A drive hub is held on its shaft by one M12 bolt in the shaft's end. The part wanted here spreads the bolt's force onto the hub.

- The hub's end face is 59.7 mm across, with a 35 mm bore and a keyway 10 mm wide that reaches 20.8 mm from the axis.
- The shaft ends 1 mm below that face, and the part must not touch it.
- The bolt head is 18 mm across flats. The bolt is tightened to 15 kN.
- The track adds up to 1.4 kN along the shaft when the vehicle turns.
- It sits in the open, in mud and water.
- 100 pieces a year are needed.

The disc bridges a 35 mm hole under a small bolt head, so bending sets its thickness. The head presses about 10 mm inside the hub's edge. Across a diameter that gives 15 kN × 10 mm / π = 48 N m. At 6 mm thick the section beside the hole has 219 mm³, so the stress is 218 MPa, which C45 carries. At 4 mm it would be about 490 MPa, and the disc would bend for good.

The diameter is 50 mm, so that about 3.5 mm of the disc still bears on the hub beyond the end of the keyway. The hole is 13.5 mm, a normal clearance for M12. The piece is turned from bar and powder-coated against rust, but the whole hub side and a circle of 22 mm under the bolt head are masked. A coat there would creep under the 15 kN, and so short a bolt would soon be slack. Paint is brushed round the head and the disc's rim after tightening. Its edges are chamfered.

The part in OpenSCAD (millimetres):

```openscad
// End washer.

$fn = 96;

END_WASHER_T = 6;

outside = 50;
inside = 13.5;
edge = 0.6;

// The half section of a turned ring, with a chamfer on each corner.
module ring_section(outside, inside, height, edge) {
    ro = outside / 2;
    ri = inside / 2;
    polygon([
        [ri + edge, 0],
        [ro - edge, 0],
        [ro, edge],
        [ro, height - edge],
        [ro - edge, height],
        [ri + edge, height],
        [ri, height - edge],
        [ri, edge]
    ]);
}

rotate_extrude()
    ring_section(outside, inside, END_WASHER_T, edge);
```
